- Carries three thumb servos on a pedestal and guides their tendons.
- Datum: centre of the pedestal's floor, z up; the plate is on the -y side.
- Pedestal: 54 mm square with corners rounded to 8 mm, face at y -27, M3 threads on a 16 mm square about x 0, z 74.
- Servos: 12 x 23 mm cases centred at (x, z) (-57.5, 63.4), (15.5, 29.3), (57.5, 63.4); ears end at y -51.6, M2 holes 28 mm apart.
- Pulleys: 35 mm diameter, y -41 to -31, shafts 5.5 mm above case centres. A dog at 15.5 mm radius must be stopped at both ends of 171, 165 and 277° of travel.
- Tendons, 0.8 mm, 8 mm bend radius. Flexor turns at (-30.5, -34.7, 52) and (-15.8, -11.5, 150.5), extensor at (12, -36.9, 57.5) and (3, -46, 90.5), spreader at (41, -36, 87).
- At stall 55 N in the extensor, 40 N in each other tendon.
- Used off the pedestal, the plate also carries a 65 x 30 mm controller board with holes on 58 x 23 mm.
- 20 a year, indoors.

Bent sheet could hold the servos, but not five curved tendon guides in space. I print the whole bracket in PLA filament, lying on its outer face.

The plate is 3 mm thick and 140 mm wide. Its inner face stands 21.6 mm off the pedestal to make room for the pulleys. A pocket 30 mm square and 18 mm deep brings the fixing screws to a 6.6 mm floor, so short ones do.

The extensor's two bends lie in the pocket's lower and upper walls, the spreader's in a ledge beside it. The flexor's upper guide sits on a post. A 70° turn loads it with 2 × 40 × sin 35° = 46 N, so ledge and web below it are together 27 mm deep. I still expect about 0.05 mm of give per newton. Both flexor bends have 2.2 mm seats for a PTFE liner.

Pegs of 5 mm diameter catch the pulleys' dogs.

As the thumb swings in by 20°, the extensor bends about 13° where it leaves its upper hole. A plain hole would bend it over a sharp edge, so the mouth is flared at the 8 mm radius that the tendon needs. 13° take 8 × sin 13° = 1.8 mm of the hole's length. On the side where the tendon bends, a 3 mm wall would leave the flare 1.1 mm, enough for only 8°. So this wall is 4 mm thick, which leaves 2.3 mm, enough for 16°.

One guide isn't right yet: the model still lacks the flare described here, which it needs before this is printed. The flexor's upper seat points at the half-swung thumb. With the thumb spread, the tendon bends about 13° over the liner's end, and with the thumb swung in and bent, about 15.5° the other way. In place of its last, straight 1.5 mm, the seat needs a flare at 8 mm radius through 17°, which is 8 × sin 17° = 2.3 mm long. In it a liner 0.8 mm longer can lean with the tendon.

CAD program (FreeCAD, mm):

```python
"""Wrist plate."""

import math
import FreeCAD as App
import Part
from FreeCAD import Vector

GAP = 0.2  # clearance round the pedestal and the servos, and on the liners' diameter
M2_HOLE = 2.2
M3_HOLE = 3.4
TENDON_HOLE = 1.8
GUIDE_R = 8
LINER_D = 2
LINER_RUN = 1.5
SERVO_W = 12
SERVO_L = 23
EAR_PITCH = 28
EAR_Z = 17
EAR_T = 1.6
SHAFT_Y = 5.5
CROSS_TOP = 29.1
PULLEY_CORE = 31
LARGE_DRUM = (5.7, 6.4)  # the tendon's radius and plane
SMALL_DRUM = (4.2, 4.2)
DOG_R = 15.5
DOG_ANGLE = 300
DOG_D = 3.8
STOP_PEG_D = 5
HORN_ROOM_D, HORN_ROOM_H = 27, 3  # the pegs' tips are relieved where the cross horn passes them
COLUMN_W = 54
COLUMN_R = 8
BOARD_PITCH = 58
CONTROLLER_PITCH = 23
WRIST_Y, WRIST_T = -51.6, 3
WRIST_OUTLINE = [(-70, 48), (9, 13.5), (24, 13.5), (70, 48), (70, 80), (20, 93.3), (-20, 93.3), (-70, 80)]
POCKET_W, POCKET_Z, POCKET_FLOOR, POCKET_PITCH = 30, 74, -33.6, 16
THUMB_SERVOS = [(-57.5, 63.4), (15.5, 29.3), (57.5, 63.4)]
SERVO_Y = WRIST_Y - EAR_Z - EAR_T
PULLEY_TURNS = (25, 30, 90)
LEDGE_Z, LEDGE_T, LEDGE_X, LEDGE_Y, LEDGE_RIB_X = 84, 5, 44, -40.5, 27.5
POST_X, POST_FOOT_X, POST_Y, POST_TOP = -32.2, -38, (-4, 14), 117
POST_WEB_Y, POST_WEB_Z = 2.5, 62  # a deep web under the ledge carries the post
POST_ARM_ROWS = [(96, POST_FOOT_X, -20, 4, POST_Y[1]), (POST_TOP, -32, -16, 1, POST_Y[1]), (155, -23, -14.2, -16, -7)]
SPREADER_EYE = Vector(41, -36, 87)
FLEXOR_WAY = [Vector(-30.5, -34.7, 52), Vector(-15.8, -11.5, 150.5)]
EXTENSOR_WAY = [Vector(12, -36.9, 57.5), Vector(3, -46, 90.5)]


def place(at=(0, 0, 0), turns=(0, 0, 0)):
    """A frame at a point, turned about its own x, then y, then z."""
    x, y, z = turns
    turn = App.Rotation(Vector(1, 0, 0), x) * App.Rotation(Vector(0, 1, 0), y) * App.Rotation(Vector(0, 0, 1), z)
    return App.Placement(Vector(*at), turn)


def point(frame, at=(0, 0, 0)):
    return frame.multVec(Vector(*at))


HAND = place((0, 0, 107), (-4, -2, -6))
PLATE_EYE = Vector(19.5, -37, 80)  # in the hand's frame: where the spreading tendon crosses the plate on the back of the hand
THUMB = HAND * place((-5.5, -29, 24), (25, -15, -93.5))
THUMB_MCP = 58.5
THUMB_IP = 33
TIP_LEAN = 6
RING_TURN = 14
RING_H = 12
RING_Z = 21.4
RING_EYE = 16
RING_LUG_T = 7.2
CAP_Z = 2.6
GUIDE_Z = (-17, 2)
RING_GUIDE, SWING_GUIDE = [(-17, -7.5, z) for z in GUIDE_Z], [(-13, -13.5, z) for z in GUIDE_Z]
CAP_GUIDE = [(-17, -9.5, z) for z in (3, 9)]
RING_BACK_GUIDE = [(13, -2.5, -RING_H / 2), (11.4, -2.5, RING_H / 2)]
THUMB_MID = THUMB * place((0, 0, THUMB_MCP))
THUMB_END = THUMB_MID * place((0, 0, THUMB_IP), (0, -TIP_LEAN, 0))
RING_AT = THUMB_MID * place((0, 0, RING_Z), (0, 0, RING_TURN))
SPREAD_LUG = point(RING_AT, (-RING_LUG_T / 2 - 1, RING_EYE, 0))
THUMB_SWING, THUMB_BENDS = 20, (33, 27)  # toward the palm; at its two joints, which share one pair of tendons


def heading(v):
    return math.degrees(math.atan2(v.y, v.x))


def side(y, corners):
    """Points (x, z) at y."""
    return [Vector(x, y, z) for x, z in corners]


def level(z, corners):
    """Points (x, y) at z."""
    return [Vector(x, y, z) for x, y in corners]


def panel(u0, u1, v0, v1):
    return [(u0, v0), (u1, v0), (u1, v1), (u0, v1)]


def rounded(corners, r=0, at=None, closed=True):
    """A wire of straight runs, with an arc at the corners numbered in at, or at all of them."""
    stops = []
    for i, corner in enumerate(corners):
        if r and (at is None or i in at):
            back = (corners[i - 1] - corner).normalize()
            on = (corners[(i + 1) % len(corners)] - corner).normalize()
            half = back.getAngle(on) / 2
            leg = r / math.tan(half)
            middle = corner + (back + on).normalize() * (r / math.sin(half) - r)
            stops.append([corner + back * leg, middle, corner + on * leg])
        else:
            stops.append([corner])
    edges = []
    for i, stop in enumerate(stops):
        if len(stop) == 3:
            edges.append(Part.Arc(*stop).toShape())
        if closed or i + 1 < len(stops):
            edges.append(Part.LineSegment(stop[-1], stops[(i + 1) % len(stops)][0]).toShape())
    return Part.Wire(edges)


def outline(corners, r=0, at=None):
    return Part.Face(rounded(corners, r, at))


def block(x0, x1, y0, y1, z0, z1):
    return Part.makeBox(x1 - x0, y1 - y0, z1 - z0, Vector(x0, y0, z0))


def peg(a, b, d):
    a, b = Vector(*a), Vector(*b)
    return Part.makeCylinder(d / 2, (b - a).Length, a, b - a)


def tendon_way(*corners, d=TENDON_HOLE):
    """The room of a guide: straight runs between the corners, and a wide bend at each."""
    path = rounded(corners, GUIDE_R, range(1, len(corners) - 1), closed=False)
    profile = Part.Wire([Part.Circle(corners[0], corners[1] - corners[0], d / 2).toShape()])
    return path.makePipeShell([profile], True, False)


def lined_bend(before, corner, after):
    """The start, corner and end of a liner's seat."""
    back, on = (before - corner).normalize(), (after - corner).normalize()
    leg = GUIDE_R / math.tan(back.getAngle(on) / 2) + LINER_RUN
    return corner + back * leg, corner, corner + on * leg


def bell_mouth(at, into, angle, d=TENDON_HOLE):
    """Flares the mouth of a tendon's hole at the tendon's bend radius."""
    turn = math.radians(angle)
    deep, rim = GUIDE_R * math.sin(turn), d / 2 + GUIDE_R * (1 - math.cos(turn))
    middle = Vector(d / 2 + GUIDE_R * (1 - math.cos(turn / 2)), 0, deep - GUIDE_R * math.sin(turn / 2))
    start, end = Vector(d / 2, 0, deep), Vector(rim, 0, 0)
    straight = Part.makePolygon([start, Vector(0, 0, deep), Vector(0, 0, 0), end])
    half = Part.Face(Part.Wire(straight.Edges + [Part.Arc(end, middle, start).toShape()]))
    flare = half.revolve(Vector(0, 0, 0), Vector(0, 0, 1), 360)
    flare.Placement = App.Placement(at, App.Rotation(Vector(0, 0, 1), into))
    return flare


def pulley_frame(k):
    x, z = THUMB_SERVOS[k]
    facing = App.Rotation(Vector(-1, 0, 0), Vector(0, 0, 1), Vector(0, 1, 0), "ZXY")
    return App.Placement(Vector(x, SERVO_Y + CROSS_TOP, z + SHAFT_Y), facing) * place(turns=(0, 0, PULLEY_TURNS[k]))


def on_pulley(k, r, angle, z):
    return point(pulley_frame(k) * place(turns=(0, 0, angle)), (r, 0, z))


def leaving_angle(k, drum, winds, toward):
    """Where a tendon leaves its drum. winds: 1 if the pulley winds it in by turning forward, else -1."""
    aim = point(pulley_frame(k).inverse(), toward)
    return heading(aim) + winds * math.degrees(math.acos(drum[0] / math.hypot(aim.x, aim.y)))


def leaving(k, drum, winds, toward):
    """Where it comes out of the slot."""
    r, z = drum
    ahead = math.degrees(math.acos(2 * r / PULLEY_CORE))
    return on_pulley(k, PULLEY_CORE / 2, leaving_angle(k, drum, winds, toward) - winds * ahead, z)


def posed(eye, swing, bend):
    """Where an eye of the ring goes as the thumb swings and its knuckle bends."""
    return point(THUMB * place(turns=(swing, 0, 0)) * place((0, 0, THUMB_MCP), (0, -bend, 0)) * THUMB_MID.inverse(), eye)


def wound_in(guide, eye, moved):
    """Degrees that a large drum winds in as an eye moves toward a guide."""
    return round(math.degrees(((eye - guide).Length - (moved - guide).Length) / LARGE_DRUM[0]))


SWING_LUG, FLEXOR_MOUTH, EXTENSOR_MOUTH = (point(RING_AT, guide[0]) for guide in (SWING_GUIDE, RING_GUIDE, RING_BACK_GUIDE))
FLEXOR_BENDS = [lined_bend(leaving(1, LARGE_DRUM, -1, FLEXOR_WAY[0]), *FLEXOR_WAY), lined_bend(*FLEXOR_WAY, posed(FLEXOR_MOUTH, THUMB_SWING / 2, 0))]
TIP_SWEEP = wound_in(point(RING_AT, RING_GUIDE[1]), *[point(THUMB_END * place(turns=(0, -bend, 0)) * place((0, 0, CAP_Z)), CAP_GUIDE[0]) for bend in (0, THUMB_BENDS[1])])
BEND_SWEEP = -wound_in(FLEXOR_WAY[-1], FLEXOR_MOUTH, posed(FLEXOR_MOUTH, 0, THUMB_BENDS[0])) - TIP_SWEEP
CORNERS = [(swing, bend) for swing in (0, THUMB_SWING) for bend in (0, THUMB_BENDS[0])]
PULLEY_ANGLES = [[wound_in(leaving(0, LARGE_DRUM, 1, SWING_LUG), SWING_LUG, posed(SWING_LUG, *pose)) for pose in CORNERS],
                 [0, BEND_SWEEP] * 2,
                 [-wound_in(point(HAND, PLATE_EYE), SPREAD_LUG, posed(SPREAD_LUG, *pose)) for pose in CORNERS]]
PULLEY_RANGES = [[min(angles), max(angles)] for angles in PULLEY_ANGLES]

wall, clear, back, top, box = -COLUMN_W / 2, COLUMN_W / 2 + GAP, WRIST_Y + WRIST_T, LEDGE_Z + LEDGE_T, POCKET_W / 2 + WRIST_T
lower, upper = FLEXOR_WAY
roof = top + 4  # the wall above the pocket is thicker, for the extensor's flare

plate = outline(side(WRIST_Y, WRIST_OUTLINE), 3).extrude(Vector(0, WRIST_T, 0))
for x, z in THUMB_SERVOS:
    w, l = SERVO_W / 2 + GAP, SERVO_L / 2 + GAP
    plate = plate.cut(block(x - w, x + w, WRIST_Y, back, z - l, z + l))
    for ear in (z - EAR_PITCH / 2, z + EAR_PITCH / 2):
        plate = plate.cut(peg((x, WRIST_Y, ear), (x, back, ear), M2_HOLE))

housing = outline(side(back, panel(-box, box, POCKET_Z - box, roof)), 3).extrude(Vector(0, wall - back, 0))
housing = housing.cut(block(-box, box, LEDGE_Y, wall, top, roof))
plate = plate.fuse(housing).removeSplitter()

# round the column
ledge = outline(level(LEDGE_Z, [(-LEDGE_X, LEDGE_Y), (LEDGE_X, LEDGE_Y), (LEDGE_X, -25), (clear - 1, -25), (clear - 1, -17), (0, -17),
                                (0, POST_Y[1]), (POST_FOOT_X, POST_Y[1]), (POST_FOOT_X, -22), (-LEDGE_X, -25)]),
                3, (0, 1, 2, 8, 9)).extrude(Vector(0, 0, LEDGE_T))
# rib along its front
rib = outline([Vector(-LEDGE_RIB_X, y, z) for y, z in
               [(LEDGE_Y, top), (LEDGE_Y + 3, top), (LEDGE_Y + 1, POCKET_Z + box), (LEDGE_Y, POCKET_Z + box)]])
rib = rib.extrude(Vector(2 * LEDGE_RIB_X, 0, 0))
# web
web = block(POST_FOOT_X, -box, back, POST_WEB_Y, POST_WEB_Z, LEDGE_Z)
column = outline(level(POST_WEB_Z, panel(-clear, clear, -clear, clear)), COLUMN_R).extrude(Vector(0, 0, top - POST_WEB_Z))
ledge = ledge.fuse(web).cut(column).removeSplitter()
inner = Vector((POST_FOOT_X - clear) / 2, POST_WEB_Y, LEDGE_Z)
ledge = ledge.makeFillet(6, [e for e in ledge.Edges if (e.CenterOfMass - inner).Length < 0.01])
plate = plate.fuse(ledge).fuse(rib).removeSplitter()

post = outline(side(POST_Y[1], [(POST_FOOT_X, top), (-clear, top), (-clear, POST_TOP), (POST_X, POST_TOP), (POST_X, 96)]), 6, (4,))
post = post.extrude(Vector(0, POST_Y[0] - POST_Y[1], 0))
post = post.makeFillet(2.5, [e for e in post.Edges if abs(e.CenterOfMass.y - POST_Y[0]) < 0.01 and abs(e.CenterOfMass.z - POST_TOP) < 0.01])
z, x, _, *ys = POST_ARM_ROWS[0]
plate = plate.fuse(post).fuse(block(x, -clear, *ys, top, z)).removeSplitter()
arm = Part.makeLoft([rounded(level(z, panel(*sides)), 1.5) for z, *sides in POST_ARM_ROWS], True, True)
plate = plate.fuse(arm).removeSplitter()

# bosses round the liners
boss = outline(side(back, [(POST_FOOT_X, lower.z - 7.5), (-box - 5, lower.z - 7.5), (-box, POCKET_Z - box + 3), (-box, POST_WEB_Z), (POST_FOOT_X, POST_WEB_Z)]))
plate = plate.fuse(boss.extrude(Vector(0, lower.y + 4.5 - back, 0))).removeSplitter()
plate = plate.cut(block(POST_FOOT_X, -box, lower.y - 2, wall, FLEXOR_BENDS[0][2].z, POST_WEB_Z + 4))  # window for threading
boss = outline(side(upper.y + 4.5, panel(upper.x - 7.5, upper.x + 2.1, upper.z - 5.5, upper.z + 6)), 2)
plate = plate.fuse(boss.extrude(Vector(0, -11, 0))).removeSplitter()
for start, corner, end in FLEXOR_BENDS:
    plate = plate.cut(tendon_way(start, corner, end, d=LINER_D + GAP))
    for mouth in (start, end):
        plate = plate.cut(peg(mouth, mouth + (mouth - corner).normalize() * 6, 2 * LINER_D))
plate = plate.cut(peg(FLEXOR_BENDS[0][2], FLEXOR_BENDS[1][0], LINER_D))

touching = 2 * math.degrees(math.asin((DOG_D + STOP_PEG_D) / 4 / DOG_R))
for k, ends in enumerate(PULLEY_RANGES):
    tips = [on_pulley(k, DOG_R, DOG_ANGLE + angle + s * touching, -0.8) for s, angle in zip((-1, 1), ends)]
    for tip in tips:
        plate = plate.fuse(peg((tip.x, back, tip.z), tip, STOP_PEG_D))
    plate = plate.cut(peg(point(pulley_frame(k)), point(pulley_frame(k), (0, 0, -HORN_ROOM_H)), HORN_ROOM_D))
# the last two stand on the edges of their servo's window and brace each other
a, b = [Vector(tip.x, back, tip.z) for tip in tips]
across = (b - a).cross(Vector(0, 1, 0)).normalize() * 1.5
brace = outline([a + across, b + across, b - across, a - across]).extrude(Vector(0, 3, 0))
plate = plate.fuse(brace).removeSplitter()

# the pocket, lower under the ledge
for deep, ceiling in ((LEDGE_Y, top), (POCKET_FLOOR, top - 2.2)):
    pocket = outline(side(WRIST_Y, panel(-POCKET_W / 2, POCKET_W / 2, POCKET_Z - POCKET_W / 2, ceiling)), 3)
    pocket = pocket.extrude(Vector(0, deep - WRIST_Y, 0))
    if deep == POCKET_FLOOR:
        pocket = pocket.makeFillet(1.9, [e for e in pocket.Edges if abs(e.CenterOfMass.y - deep) < 0.01])
    plate = plate.cut(pocket)
for x in (-POCKET_PITCH / 2, POCKET_PITCH / 2):
    for z in (POCKET_Z - POCKET_PITCH / 2, POCKET_Z + POCKET_PITCH / 2):
        plate = plate.cut(peg((x, wall, z), (x, wall - 10, z), M3_HOLE))
# the controller's 58 x 23 pattern, for use off the pedestal
for u in (-BOARD_PITCH / 2, BOARD_PITCH / 2):
    for v in (-CONTROLLER_PITCH / 2, CONTROLLER_PITCH / 2):
        at = point(place((5, 62.2, 0), (0, 0, 29.5)), (u, v, 0))
        plate = plate.cut(peg((at.x, WRIST_Y, at.y), (at.x, WRIST_Y + 8, at.y), 2.8))

plate = plate.cut(tendon_way(leaving(1, SMALL_DRUM, 1, EXTENSOR_WAY[0]), *EXTENSOR_WAY, EXTENSOR_MOUTH))
rise = (EXTENSOR_MOUTH - EXTENSOR_WAY[-1]).normalize()
plate = plate.cut(bell_mouth(EXTENSOR_WAY[-1] + rise * 4.2, rise * -1, 25))  # from just past the bend to above the wall, which the hole leaves aslant
plate = plate.cut(tendon_way(leaving(2, LARGE_DRUM, -1, SPREADER_EYE), SPREADER_EYE, point(HAND, PLATE_EYE)))

result = plate.removeSplitter()
Part.show(result)
```
